- Keeps the two side plates of an artificial shin at their distance, at the front edge half way down.
- The plates are 8 mm aluminium with inner faces 60 mm apart. Each has a round seat, 8 mm across and 2 mm deep, on the inside, with a 5.5 mm hole through the rest.
- Other pieces carry the leg's main loads. This one takes side knocks and the pull of whatever holds it.
- During assembly it must stand by itself in one plate while the other is lowered on.
- It shows from outside and gets wet. 150 a year.

What matters is length: the ends must bottom in both seats, so the rod is 60 + 2 x 2 = 64 mm long. At 7.97 mm across it slips into the 8 mm seats and stands there while the second plate comes down.

Each end is tapped M5, 12 mm deep, for a screw through the plate. Tightening it pulls the plate onto the rod's end, which ties the plates as well as spacing them.

No surface runs on it and the loads are small, so hardening would gain nothing. Stainless 303 turns cleanly and stands the wet. The full diameter is kept for 16 mm at each end, past the thread's drilled run-out at 14.4 mm. Between them the rod tapers to a 6 mm waist, which saves about 5 g. Both ends are turned and tapped first, then the waist is cut against the tailstock.

The model, in build123d:

```python
"""Cross rod."""

import math
from collections import namedtuple
from build123d import *

LEAD = 0.4  # lead-in of bores, seats and pin ends
RUNNING = 0.03  # comes off a pin
PITCH = {3: 0.5, 4: 0.7, 5: 0.8, 6: 1, 8: 1.25}
TAP_DRILL = {3: 2.5, 4: 3.3, 5: 4.2, 6: 5, 8: 6.8}
RUN_OUT = 3  # pitches of drilled hole under a thread
DRILL_POINT = 140
PIN_THREAD = {5: 12, 6: 13, 8: 14}  # depth in the pins' ends
LAND_RAMP = 1
PLATE_IN = 30
ROD_D = 8
ROD_WAIST = 6
ROD_END = 16
ROD_TAPER = 5
ROD_SEAT = 2


def revolved(profile):
    """The solid that a (radius, z) profile sweeps about z."""
    with BuildPart() as part:
        with BuildSketch(Plane.XZ):
            Polygon(*profile, align=None)
        revolve(axis=Axis.Z)
    return part.part


def drilled_depth(thread, depth):
    return depth + RUN_OUT * PITCH[thread]


def tapped(thread, depth):
    """A blind tapped hole with its drilled run-out, down from z = 0."""
    core, floor = TAP_DRILL[thread] / 2, drilled_depth(thread, depth)
    point = core / math.tan(math.radians(DRILL_POINT / 2))
    return revolved([(0, 0), (0, -floor - point), (core, -floor), (core, -depth), (thread / 2, -depth), (thread / 2, 0)])


Pin = namedtuple("Pin", "d length thread land depth", defaults=[None, None])
CROSS_ROD = Pin(ROD_D - RUNNING, 2 * (PLATE_IN + ROD_SEAT), 5)


def land_profile(pin):
    """(radius, z) of the land with its two ramps."""
    d, start, end = pin.land
    return [(pin.d / 2, start - LAND_RAMP), (d / 2, start), (d / 2, end), (pin.d / 2, end + LAND_RAMP)]


def thread_depth(pin):
    return pin.depth or PIN_THREAD[pin.thread]


def tapped_pin(pin):
    with BuildPart() as part:
        Cylinder(pin.d / 2, pin.length)
        chamfer(part.edges().filter_by(GeomType.CIRCLE), LEAD)
        if pin.land:
            add(revolved(land_profile(pin)))
        with Locations(Pos(0, 0, pin.length / 2), Pos(0, 0, -pin.length / 2) * Rot(180, 0, 0)):
            add(tapped(pin.thread, thread_depth(pin)), mode=Mode.SUBTRACT)
    return part.part


def waist_profile():
    end = CROSS_ROD.length / 2 - ROD_END
    return [(CROSS_ROD.d / 2, end), (ROD_WAIST / 2, end - ROD_TAPER), (ROD_WAIST / 2, ROD_TAPER - end), (CROSS_ROD.d / 2, -end)]


with BuildPart() as rod:
    add(tapped_pin(CROSS_ROD))
    add(revolved(waist_profile()), mode=Mode.SUBTRACT)

result = rod.part
```
